The pinion of a robot's swivel drive slides onto a keyed motor shaft. This part keeps it from sliding off again.

Requirements, measured from the pinion's free end face on the shaft's axis:

- The pinion's bore is 35 mm with a 0.8 mm chamfer. Its keyway reaches 20.8 mm from the axis and is open at this face.
- The shaft ends 33 mm inside the bore, with an M8 thread in its end.
- The teeth are straight and give no axial thrust. A clamping force of 2 kN is enough against weight and shaking.
- A larger gear's rim passes 2 mm above the level of the face and 47 mm from the axis; keep within 90 mm diameter. There is 40 mm of free depth beyond the face.
- It turns at 3,050 rpm in grease.
- One per robot, 600 robots a year.

The part must bridge a 35 mm bore and carry a screw head in the middle. A plain disc does that: S235, 48 mm across and 5 mm thick, with a 9 mm hole for M8.

The diameter follows from the keyway. Its corners lie 21.4 mm from the axis, and a 24 mm radius still covers them by 2.6 mm, so the disc bears all round.

The disc bends like a plate supported at its rim. With 2 kN at the hole, stress is about 2.05 × 2,000 / 5² = 164 MPa, below the 235 MPa yield. Full M8 preload would dish it, so the screw is tightened lightly and secured with thread locker.

Laser cutting gives both edges in one step. Tumbling removes burrs that could otherwise get into the grease, and the disc is blackened.

CAD program (FreeCAD, mm):

```python
"""Pinion washer."""

import FreeCAD as App
import Part
from FreeCAD import Vector

CLEAR = {3: 3.4, 4: 4.5, 5: 5.5, 6: 6.6, 8: 9, 10: 11, 12: 13.5, 16: 17.5, 20: 22}
PINION_WASHER = (48, 5)

d, thick = PINION_WASHER
result = Part.makeCylinder(d / 2, thick).cut(Part.makeCylinder(CLEAR[8] / 2, thick))
Part.show(result)
```
